The hood covers the place where two cables enter a motor, and clamps them. x runs rearward from its mouth, z up from the flat metal seat that it stands on.

- Cables: 7.0 mm at y = -4, 5.8 mm at y = +4, centres at z = 7.0, leaving forward. Jackets end at x = 13.
- Below them, a saddle with ribs 1.5 thick at x = 4.1 and 9.7, up to the cables' middle.
- Grommet: nose 16.2 x 11.1 and 1.2 thick at the mouth; behind it a plate 18.3 x 11.75, 2 thick.
- Wire opening to cover: 18 wide, x = 11.5 to 25.9.
- Rubber sheet 1 mm thick underneath, to be squeezed by a fifth.
- M2.5 threads in the seat at x = 4.8 and 20, y = ±12.7.
- Room: 30.5 long, 36 wide, 20 high.
- 40 N pull on either cable; knocks in the post; 75 °C.
- 30,000 a year.

One moulding covers the wires, holds the grommet and forms the upper half of the clamp. PA6-GF30 stays stiff at 75 °C and takes knocks. The hood is 29 x 32.6 mm and stands 13.4 above the seat, with walls of 1.8 mm and faceted sides.

Two ribs hang from the roof over the saddle's, with half-round bites 0.45 mm smaller in radius than the jackets. Tightening the hood clamps the cables, so no separate clamp screws are needed. The front pair of screws stands beside the first rib, close to where the clamping force arises.

Mouth, grommet groove and ribs are all open toward the foot, so the mould parts there and needs no slides. The groove is a little tighter than the grommet's plate and traps it.

Each screw passes through a solid boss with a collar, 4.4 across and 0.8 high, that stands on metal. This limits the rubber's squeeze to a fifth. The heads sit in notches in the sides.

The model, in CadQuery:

```python
"""Cable hood. z = 0 is its foot, 0.8 above the metal seat; HOOD_SEAT, HOOD_FOOT and CABLE_Y are heights above the motor's axis."""

from math import radians, tan
import cadquery as cq

DRAFT_IN = 2.5
LEAD_W = 18
HOOD_SEAT = 29.3  # milled flat under the hood
STOP_D, STOP_H = 4.4, 0.8  # collars round the screws stand on the seat and squeeze the gasket by a fifth
HOOD_FOOT = HOOD_SEAT + STOP_H
HOOD_L, HOOD_W, HOOD_H, HOOD_DRAFT = 29, 32.6, 12.6, 2
HOOD_SHOULDER, HOOD_LEDGE, HOOD_TOP_W, HOOD_TOP_L, HOOD_BACK_H = 5.6, 0.9, 19.4, 25.2, 6.3
HOOD_CORNER_FROM, HOOD_BACK_W = 22.3, 18
HOOD_SCREW_X, HOOD_SCREW_Y = (4.8, 20), 12.7
HOOD_NOTCH = 5.3
HOOD_WALL, HOOD_HOLE, HOOD_BOSS = 1.8, 2.8, 8.2
WINDOW_W, WINDOW_H, WINDOW_R, WINDOW_T = 16.2, 10.3, 4, 1.2  # its cheeks and brow, and the first jaw behind, shut the grommet in
GROMMET_T, GROMMET_R = 3.2, 1
CABLE_SPREAD, CABLE_Y = 4, 36.3
SIGNAL_D, POWER_D = 7, 5.8
CABLES = [(-CABLE_SPREAD, SIGNAL_D), (CABLE_SPREAD, POWER_D)]
CABLE_Z = CABLE_Y - HOOD_FOOT
JAW_X, JAW_T, JAW_GAP, JAW_DRAFT = (4.1, 9.7), 1.5, 0.1, 1
JAW_BITE = 0.45  # into each jacket, all round
JACKET_IN = 13  # from the hood's mouth to the jackets' ends
HOOD_SCREWS = [(x, side * HOOD_SCREW_Y) for x in HOOD_SCREW_X for side in (-1, 1)]


def cored(diameter, mouth, end, slope=DRAFT_IN):
    """A pin or boss that narrows from its mouth."""
    end_radius = diameter / 2 - abs(end - mouth) * tan(radians(slope))
    return (
        cq.Workplane("XZ")
        .polyline([(0, mouth), (diameter / 2, mouth), (end_radius, end), (0, end)])
        .close()
        .revolve(360, (0, 0, 0), (0, 1, 0))
    )


def outline(plane, points, wall):
    """A closed profile, drawn in by the wall."""
    profile = cq.Workplane(plane).polyline(points).close()
    return profile.offset2D(-wall, "intersection") if wall else profile


def hood_form(wall):
    """The faceted hood; with a wall, the room inside it."""
    half, back, top = HOOD_W / 2, HOOD_BACK_W / 2, HOOD_TOP_W / 2
    plan = [(0, -half), (HOOD_CORNER_FROM, -half), (HOOD_L, -back), (HOOD_L, back), (HOOD_CORNER_FROM, half), (0, half)]
    ledge = [(half + 3, HOOD_SHOULDER), (half - HOOD_LEDGE, HOOD_SHOULDER)] if not wall else [(2 * (half - HOOD_LEDGE) - top, 2 * HOOD_SHOULDER - HOOD_H)]
    side = [(half + 5, -5), *ledge, (top, HOOD_H)]
    across = side + [(-y, z) for y, z in reversed(side)]
    along = [
        (-5, -5),
        (HOOD_L + 2 * (HOOD_L - HOOD_TOP_L), 3 * HOOD_BACK_H - 2 * HOOD_H),
        (HOOD_TOP_L - (HOOD_L - HOOD_TOP_L), 2 * HOOD_H - HOOD_BACK_H),
        (-5, 2 * HOOD_H),
    ]
    return (
        outline("XY", plan, wall)
        .extrude(HOOD_H + 1, taper=HOOD_DRAFT)
        .intersect(outline("YZ", across, wall).extrude(HOOD_L + 1, both=True))
        .intersect(outline("XZ", along, wall).extrude(HOOD_W, both=True))
    )


def hood_skin():
    """The outside of the hood, with a notch down to the ledge for each screw head."""
    spread = 2 * HOOD_H * tan(radians(1))
    notch = (
        cq.Workplane("XY")
        .slot2D(3 * HOOD_NOTCH, HOOD_NOTCH, 90)
        .workplane(offset=HOOD_H)
        .slot2D(3 * HOOD_NOTCH + spread, HOOD_NOTCH + spread, 90)
        .loft(ruled=True)
    )
    skin = hood_form(0)
    for x, y in HOOD_SCREWS:
        outward = HOOD_NOTCH if y > 0 else -HOOD_NOTCH
        skin = skin.cut(notch.translate((x, y + outward, HOOD_SHOULDER)))
    return skin


def jaws(root, width):
    """Two drafted ribs that reach from the height root to the cables' middle, each with a half-round bite for both jackets."""
    tip = CABLE_Z + JAW_GAP / 2
    at_tip = JAW_T / 2
    at_root = at_tip + (root - tip) * tan(radians(JAW_DRAFT))
    ribs = cq.Workplane("XZ")
    for x in JAW_X:
        ribs = ribs.polyline([(x - at_tip, tip), (x + at_tip, tip), (x + at_root, root), (x - at_root, root)]).close()
    ribs = ribs.extrude(width / 2, both=True)
    for y, diameter in CABLES:
        ribs = ribs.cut(cq.Workplane("YZ").center(y, CABLE_Z).circle(diameter / 2 - JAW_BITE).extrude(JACKET_IN))
    return ribs


def hood_window(width, height, corner, start, depth):
    foot = (width + 0.2) / 2
    head = foot - height / tan(radians(89))
    return (
        cq.Workplane("YZ", origin=(start, 0, 0))
        .polyline([(-foot, 0), (foot, 0), (head, height), (-head, height)])
        .close()
        .extrude(depth)
        .edges("|X")
        .edges(">Z")
        .fillet(corner)
    )


roof = HOOD_H - HOOD_WALL
inside = hood_form(HOOD_WALL)
for x, y in HOOD_SCREWS:
    inside = inside.cut(cored(HOOD_BOSS + 0.3, HOOD_H, 0, 1).translate((x, y, 0)))
inside = inside.cut(jaws(HOOD_H, HOOD_W))

part = (
    hood_skin()
    .cut(inside)
    .cut(hood_window(WINDOW_W, WINDOW_H, WINDOW_R, 0, WINDOW_T))
    .cut(hood_window(LEAD_W, roof, GROMMET_R, WINDOW_T, GROMMET_T - WINDOW_T))
)
for x, y in HOOD_SCREWS:
    part = part.union(cored(STOP_D, 0, -STOP_H).translate((x, y, 0)))
    part = part.cut(cored(HOOD_HOLE + 0.15, -STOP_H, HOOD_SHOULDER, 1).translate((x, y, 0)))

result = part
```
